- Tilts a robot's tool head; turns 4.67 times slower than its pinion.
- Datum: the head's side face, measured outward.
- Head: a 16 mm pilot bore, 11 mm deep and open at its inner end, and six M6 threads on a 28 mm circle.
- On the face stand a seal sleeve (40 mm bore, 0 to 8), a crossed roller bearing's inner ring (40 mm bore, 8 to 18) and a shim (18 to 19). This part centres the ring and clamps all three.
- Pinion: 12 straight bevel teeth, module 1.75, face 13 mm; its axis crosses at right angles at 19 mm.
- Room: a 58 mm bore up to 24.5 mm, then 100 mm; a cover at 46 mm.
- 45 N m steady, 90 N m at peak, ±121°, oil.
- It must come off again to change the shim.
- 3,000 a year.

4.67 × 12 gives 56 teeth. At module 1.75 the wheel is 98.5 mm across and just clears the 100 mm bore. Peak tooth force is 90 N m / 42.6 mm = 2.1 kN.

Wheel and bearing journal are one piece, so the teeth run true to the bearing. A 16 mm pilot centres it in the head, and the 40 mm journal carries ring and sleeve. The journal stops 0.3 mm short of the head's face, so the six M6 screws clamp the stack and not the journal. At 12 kN each they hold 0.12 × 72 × 21 mm = 180 N m, twice the peak.

Between journal and teeth a 47 mm hub bears on the shim and passes the 58 mm bore.

The fits are tight and nothing can reach behind the wheel, so its back has an M10 thread for a drawing stud. It starts 14 mm deep. Carburising gas reaches it even there, so stop-off paste goes into the hole first and keeps the thread soft. 16MnCr5 is turned, its teeth are milled, case-hardened and lapped, and journal and pilot are ground.

CAD program (FreeCAD, mm):

```python
"""Axis 5 crown wheel. z points outward; z = 0 lies on the pinion's axis, 19 mm from the head's face."""

import math
import FreeCAD as App
import Part
from FreeCAD import Vector

Z = Vector(0, 0, 1)
LEAD_IN = 0.5
SNUG = 0.01
PRESSURE_ANGLE = 20
BEVEL_SHIFT, BEVEL_ADDENDUM, BEVEL_DEDENDUM = 0.25, 0.88, 1.02
PINION_Y = 52
CLAMP_RELIEF = 0.3
TILT_HALF = 33
TILT_PILOT = 16  # the head's bore that centres the crown wheel
TILT_BEARING = 40
CROWN_BACK, CROWN_HUB = 17, 47
PULLER_RELIEF = (11, 14)  # diameter, depth
PULLER_TAP = (10, 30, 1.5)  # major diameter, depth, pitch
CROWN_HOLES = (6.6, 37)

# the wrist's gearing
MODULE, TEETH, MATE, FACE = 1.75, 56, 12, 13
BACKLASH = 0.005  # off each tooth, as the shims set it

# Pitch angle, cone distance, addendum and dedendum
ANGLE = math.atan2(TEETH, MATE)
DISTANCE = MODULE * math.hypot(TEETH, MATE) / 2
ADDENDUM = MODULE * (BEVEL_ADDENDUM - BEVEL_SHIFT)
DEDENDUM = MODULE * (BEVEL_DEDENDUM + BEVEL_SHIFT)


def polar(radius, angle):
    return radius * math.cos(math.radians(angle)), radius * math.sin(math.radians(angle))


def evenly(count, first=0):
    return [first + 360 * k / count for k in range(count)]


def turned(profile):
    """A body of revolution about z from corners (radius, z)."""
    points = [Vector(r, 0, z) for r, z in profile]
    return Part.Face(Part.makePolygon(points + points[:1])).revolve(Vector(), Z, 360)


def hole(d, depth, pitch=0, at=(0, 0)):
    """The tool for a hole in the crown's back, with the drill's point."""
    drill, end = d - pitch, depth + 3 * pitch
    wall = [(d / 2, 0.5), (d / 2, -depth)]
    if pitch:
        wall += [(drill / 2, -depth), (drill / 2, -end)]
    tool = turned([(0, 0.5), *wall, (0, -end - 0.3 * drill)])
    return tool.translated(Vector(at[0], at[1], CROWN_BACK))


def half_tooth(pitch, radius):
    """Half the angle that an involute tooth takes at a radius, in degrees."""
    angle = math.radians(PRESSURE_ANGLE)
    there = math.acos(min(pitch * math.cos(angle) / radius, 1))
    thick = MODULE * (math.pi / 2 - 2 * BEVEL_SHIFT * math.tan(angle)) - BACKLASH
    return math.degrees(thick / (2 * pitch) + math.tan(angle) - angle - math.tan(there) + there)


def cone_point(height, toe=False):
    """(radius, z) at a height over the pitch cone, at the teeth's heel or toe."""
    share = 1 - FACE / DISTANCE if toe else 1
    return (share * (DISTANCE * math.sin(ANGLE) + height * math.cos(ANGLE)),
            share * (DISTANCE * math.cos(ANGLE) - height * math.sin(ANGLE)))


def bevel_gap(share):
    """The tooth gap on the back cone, centred on +x, scaled about the cone's apex."""
    teeth = TEETH / math.cos(ANGLE)  # of the unrolled back cone
    pitch = MODULE * teeth / 2
    root, tip = pitch - DEDENDUM, pitch + ADDENDUM
    apex = cone_point(-pitch)[1]

    def place(x, y):
        return Vector(x * math.cos(ANGLE), y, apex - x * math.sin(ANGLE)) * share

    radii = [root + (tip + 0.15 - root) * s for s in (0, 0.1, 0.3, 0.62, 1)]
    flank = [polar(r, 180 / teeth - half_tooth(pitch, r)) for r in radii]
    a = [place(x, y) for x, y in flank]
    b = [place(x, -y) for x, y in flank]
    top = place(tip + MODULE, 0)
    curves = [
        Part.Arc(a[0], a[1], a[2]),
        Part.Arc(a[2], a[3], a[4]),
        Part.LineSegment(a[4], top),
        Part.LineSegment(top, b[4]),
        Part.Arc(b[4], b[3], b[2]),
        Part.Arc(b[2], b[1], b[0]),
        Part.LineSegment(b[0], a[0]),
    ]
    return Part.Wire([c.toShape() for c in curves])


def bevel_rim():
    """Corners of the blank: foot and tip of the toe, tip and foot of the heel."""
    toe = cone_point(ADDENDUM, True)
    return [(toe[0], cone_point(-DEDENDUM - 1.2 * MODULE, True)[1]), toe,
            cone_point(ADDENDUM), cone_point(-DEDENDUM - 0.3)]


def crown_profile():
    rim = bevel_rim()
    back = rim[-1][0]
    # the journal ends short of the tilt housing, so that the screws clamp shim, inner ring and seal sleeve
    start = TILT_HALF - 8 - PINION_Y
    shoulder = TILT_HALF + CLAMP_RELIEF - PINION_Y
    pilot, journal, hub = (TILT_PILOT - SNUG) / 2, (TILT_BEARING + SNUG) / 2, CROWN_HUB / 2
    return [
        (0, start),
        (pilot - LEAD_IN, start), (pilot, start + LEAD_IN), (pilot, shoulder),
        (journal - LEAD_IN, shoulder), (journal, shoulder + LEAD_IN), (journal, 0),
        (hub - LEAD_IN, 0), (hub, LEAD_IN), (hub, rim[0][1]),
        *rim,
        (back, CROWN_BACK - LEAD_IN), (back - LEAD_IN, CROWN_BACK),
        (0, CROWN_BACK),
    ]


# the blank's seam lies in a tooth gap
crown = turned(crown_profile()).rotated(Vector(), Z, 180 / TEETH)

crown = crown.cut([hole(*CROWN_HOLES, at=polar(14, a)) for a in evenly(6)])
crown = crown.cut(hole(*PULLER_RELIEF))
crown = crown.cut(hole(*PULLER_TAP))

# straight bevel teeth, the first one on +x
shares = (1 - (FACE + MODULE) / DISTANCE, 1 + 0.5 / DISTANCE)
cutter = Part.makeLoft([bevel_gap(s) for s in shares], True, True)
crown = crown.cut([cutter.rotated(Vector(), Z, a) for a in evenly(TEETH, 180 / TEETH)])

result = crown
Part.show(result)
```
